Each driven wheel of a robot that weighs 150 kg with a full hopper turns on a fixed axle bolted to the outside of a 5 mm steel side plate. Lengths run outward from that plate's outer face.

- Plate: 20.3 mm centring hole, four M5 threads on a 66 mm circle.
- Wheel bearings: two 6204 (20 × 47 × 14), at 26 to 40 and 50 to 64. Their outer rings are pressed into the turning hub.
- An M8 screw with a washer clamps the inner rings, and a spacer between them, from the outer end.
- A belt pulley with an 80 mm bore turns round the axle from 6 to 24.
- The wheel's middle is at 48; tyre radius 110.
- Loads: 2,400 N up at floor joints; or 800 N up with 400 N sideways at the floor in a turn.
- A fitter removes wheel and axle together from outside.
- 300 a year.

The outer rings turn under a load that stands still, so they take the press fit and the axle gets a plain 20 mm journal that the bearings slide onto. A 27 mm shoulder ends at 26 and stops the first inner ring. The journal ends at 63.7, 0.3 mm short of the second bearing's outer face, so the washer clamps the rings and not the axle.

The 76 × 6 mm flange clears the pulley's 80 mm bore and takes four 5.5 mm holes. A 4.5 mm spigot centres it in the plate.

The journal's root is the weakest section, W = 785 mm³. A joint gives 2,400 × 22 = 53 Nm, or 67 MPa. A turn gives 800 × 22 + 400 × 110 = 62 Nm, or 78 MPa. C45 has margin for the step's notch effect.

Journal and shoulder are turned in one chucking so that they run true. The flange is drilled in a jig, and the axle is blackened, which leaves the fit alone.

The model, in FreeCAD:

```python
"""Stub axle."""

import math
import FreeCAD as App
import Part
from FreeCAD import Vector

CLEAR = {3: 3.4, 4: 4.5, 5: 5.5, 6: 6.6, 8: 9}  # ISO 273 clearance holes
PITCH = {3: 0.5, 4: 0.7, 5: 0.8, 6: 1, 8: 1.25, 12: 1, 19: 1, 22: 1.5}
PLATE = 5
FRAME_Y = 219
FRAME_OUT = FRAME_Y + PLATE
WHEEL_W = 48
TRACK = 544
HUB_Y = (TRACK - WHEEL_W) / 2
BEARING_BORE = 20
BEARING_W = 14
HUB_BEARINGS = (2, 26)  # from the hub's inner face
AXLE_PCD = 66
AXLE_FLANGE = (76, 6)


def bore(piece, d, start, end, places=((0, 0),)):
    return piece.cut([Part.makeCylinder(d / 2, end - start, Vector(x, y, start)) for x, y in places])


def polar(radius, angle):
    return radius * math.cos(math.radians(angle)), radius * math.sin(math.radians(angle))


def bolt_circle(d, count=4):
    return [polar(d / 2, (k + 0.5) * 360 / count) for k in range(count)]


def turned(*profile):
    """A revolve about z of (diameter, z) corners."""
    points = [Vector(d / 2, 0, z) for d, z in profile]
    face = Part.Face(Part.makePolygon(points + points[:1]))
    return face.revolve(Vector(0, 0, 0), Vector(0, 0, 1), 360)


def tapped(piece, d, *ends):
    """A turned piece with blind threads on its axis; ends are (z, way)."""
    for z, way in ends:
        piece = bore(piece, d, *sorted((z, z + way * 2.5 * d)))
        piece = bore(piece, d - PITCH[d], *sorted((z, z + way * 3 * d)))
    return piece


AXLE_SHOULDER = HUB_Y - FRAME_OUT + HUB_BEARINGS[0]
AXLE_END = HUB_Y - FRAME_OUT + HUB_BEARINGS[1] + BEARING_W - 0.3

d, t = AXLE_FLANGE
shaft = turned((0, -4.5), (19, -4.5), (20, -4), (20, 0), (d - 1, 0), (d, 0.5), (d, t - 0.5), (d - 1, t), (27, t), (27, AXLE_SHOULDER),
               (BEARING_BORE, AXLE_SHOULDER), (BEARING_BORE, AXLE_END - 1), (BEARING_BORE - 1, AXLE_END), (0, AXLE_END))
axle = tapped(shaft, 8, (AXLE_END, -1))
axle = bore(axle, CLEAR[5], 0, t, bolt_circle(AXLE_PCD))

result = axle
Part.show(result)
```
